Satellite antenna and compass of a drone sit on a thin mast, and this foot joins the mast to the frame.
- Stands on the top face of a 2 mm plate, held by one M3 x 8 screw from below, on the mast's axis.
- A 1.5 mm dowel in the plate, 6.6 mm from that axis, sets its heading.
- Mast: tube 5 mm outside, 46 mm long, its lower end 9 mm above the plate, bonded in. A 1.5 mm cross pin goes through it 3 mm from that end, square to the line from axis to dowel.
- The compass must not turn in service or after a repair.
- As little magnetic metal as possible, for the compass's sake.
- Vibration from the rotors, light knocks in handling, 3,000 a year.

A compass overhead speaks against a steel foot, so I turn it from 6061 aluminium.

It is a stem on a flange. The flange is 17.4 mm across and 3 mm thick, just wide enough to hold the dowel 6.6 mm out with 1.3 mm of metal beyond its hole. One central screw would let the foot rotate. The dowel prevents that, and the cross pin does the same for the mast in the foot. Both holes are 1.55 mm and are drilled in one jig, because the angle between them is the compass's heading.

The stem is 9 mm thick and 20 mm tall. From the top a 5.1 mm socket takes 11 mm of mast, about two diameters, with 0.05 mm all round for glue. Below it 9 mm remain for the thread. The screw uses 6 mm of that after the plate, so it never reaches the mast. A small cone joins stem and flange, where a knock on the antenna bends hardest.

CAD program (CadQuery, mm):

```python
"""Mast foot."""

import cadquery as cq

MAST_D = 5
MAST_FOOT_H = 20
MAST_SOCKET = 11
MAST_PIN_HOLE = 1.55
MAST_PIN_AT = 3
MAST_DOWEL = (0, -6.6)

MAST_FOOT_PROFILE = [(0, 0), (8.4, 0), (8.7, 0.3), (8.7, 3), (5.5, 3), (4.5, 4), (4.5, MAST_FOOT_H - 0.5), (4, MAST_FOOT_H), (0, MAST_FOOT_H)]
MAST_BORE = MAST_D + 0.1
FOOT_PIN_Z = MAST_FOOT_H - MAST_SOCKET + MAST_PIN_AT


def cross_hole(z):
    return cq.Workplane("YZ").center(0, z).circle(MAST_PIN_HOLE / 2).extrude(MAST_D, both=True)


foot = (
    cq.Workplane("XZ")
    .polyline(MAST_FOOT_PROFILE)
    .close()
    .revolve(360, (0, 0), (0, 1))
    .faces(">Z")
    .workplane(origin=(0, 0, MAST_FOOT_H))
    .cboreHole(3, MAST_BORE, MAST_SOCKET)
    .moveTo(*MAST_DOWEL)
    .hole(MAST_PIN_HOLE)
    .cut(cross_hole(FOOT_PIN_Z))
)

result = foot
```
